- The part closes the upper front end of a generator set's hot-air chamber. It is taken off to reach the exhaust silencer, while the roof stays on.
- Take the centre line, the lower joint and the outside face as datum. The lower joint is 1,515 mm above the ground. The opening is 1,400 mm wide between corner sheets 2 mm thick, and the panel should lie flush with them.
- M8 threads in the lands behind: 685 mm each side at heights of 50, 422.5 and 795 mm; 0 and 645 mm each side at 13 mm.
- The roof's underside passes over it at 846.5 mm. Its sealing tape is 18 mm wide and 2.5 mm thick, and starts 1 mm in from the outside face. It needs a seat at 845 mm, which squeezes it to 1.5 mm.
- A foam slab of 1,324 × 775 × 50 mm is glued to the inside.
- Rain outside; inside, air about 33 K warmer than the -15 to 40 °C outdoors.
- Quantity: 150 a year.

Three edges of this panel are screwed to lands behind it. The fourth lies under the roof, where no screw can be reached, and that edge shapes the part. The sheet is folded inward there by 25 mm. The fold gives the roof's 18 mm tape a seat and stiffens the one edge that has no screws.

The rest is flat sheet, 2 mm thick like the corner sheets beside it, so it lies flush. It is 1,398 mm wide, which leaves a 1 mm seam at each side, and starts 1 mm above the lower joint. Nine 9 mm holes take M8 screws from outside.

The steel weighs about 1.4 × 0.87 × 0.002 × 7,850 = 19 kg, which can be lifted away by hand, but by two people: the lower edge is 1.5 m above the ground, and nothing holds the panel once the screws are out. Both must have hold of it before the last screws are undone.

Laser cutting and a single bend make it, and powder coating protects it. Nothing is welded to it, and the foam is glued on after coating.

The model, in build123d:

```python
"""Upper front panel."""

from build123d import *

WIDTH = 1500
HALF = WIDTH / 2
CLEAR = {4: 4.5, 5: 5.5, 6: 6.6, 8: 9, 10: 11, 12: 13.5, 16: 18}  # clearance hole for each thread
SHEET = 2
RETURN = 50
LIP = 25
END_HALF, SEAM = HALF - RETURN, 1
END_PANEL_H = 845
END_SCREW_Y, END_SCREW_Z = 685, (50, END_PANEL_H / 2, END_PANEL_H - 50)
END_ROW_Y, END_ROW_Z = (-645, 0, 645), 13
ADD, CUT = Mode.ADD, Mode.SUBTRACT
X, Y, Z = Vector(1, 0, 0), Vector(0, 1, 0), Vector(0, 0, 1)
WAY = {"X": X, "Y": Y, "Z": Z}


def both(half, middle=0):
    return (middle - half, middle + half)


def grid(us, vs):
    return [(u, v) for u in us for v in vs]


def across(axis, at):
    return {"X": Plane.YZ.offset(at), "Y": Plane.XZ.offset(-at), "Z": Plane.XY.offset(at)}[axis]


def outline(plane, points):
    """A polygon; a third number rounds that corner."""
    with BuildSketch(plane) as sketch:
        Polygon(*[p[:2] for p in points], align=None)
        for u, v, radius in (p for p in points if len(p) == 3):
            fillet(sketch.vertices().sort_by_distance((u, v, 0))[0], radius)
    return sketch.sketch


def pull(sketch, axis, span, mode=ADD):
    extrude(sketch, amount=span[1] - span[0], dir=WAY[axis], mode=mode)


def prism(axis, span, points, mode=ADD):
    pull(outline(across(axis, span[0]), points), axis, span, mode)


def bosses(axis, span, d, centres=((0, 0),), bore=0, mode=ADD):
    with BuildSketch(across(axis, span[0])) as sketch:
        with Locations(*centres):
            Circle(d / 2)
            if bore:
                Circle(bore / 2, mode=CUT)
    pull(sketch.sketch, axis, span, mode)


def holes(axis, span, d, centres=((0, 0),)):
    bosses(axis, span, d, centres, mode=CUT)


def folded(path, t=SHEET, radius=None, flip=False):
    """The section of folded sheet. The path is the face that is outside at the first bend (inside, with flip); the inner radius is t unless given."""
    radius, points = radius or t, [Vector(*p) for p in path]
    legs = [(b - a).normalized() for a, b in zip(points, points[1:])]
    turns = [a.cross(b).Z for a, b in zip(legs, legs[1:])]
    side = 1 if (turns[0] > 0) != flip else -1
    normals = [Z.cross(leg) * side for leg in legs]
    shifts = [normals[0], *((a + b) / (1 + a.dot(b)) for a, b in zip(normals, normals[1:])), normals[-1]]
    outer = [(), *((radius + t * (turn * side > 0),) for turn in turns), ()]
    inner = [(), *((radius + t * (turn * side < 0),) for turn in turns), ()]
    face = [(p.X, p.Y, *r) for p, r in zip(points, outer)]
    back = [(p.X + t * s.X, p.Y + t * s.Y, *r) for p, s, r in zip(points, shifts, inner)]
    return face + back[::-1]


def fold(axis, span, path, t=SHEET, radius=None, flip=False):
    prism(axis, span, folded(path, t, radius, flip))


SKIN = (0, SHEET)
END_Y = both(END_HALF - SEAM)
END_SCREWS = grid(both(END_SCREW_Y), END_SCREW_Z) + grid(END_ROW_Y, [END_ROW_Z])

with BuildPart() as part:
    fold("Y", END_Y, [(0, SEAM), (0, END_PANEL_H), (LIP, END_PANEL_H)])
    holes("X", SKIN, CLEAR[8], END_SCREWS)

result = part.part
```
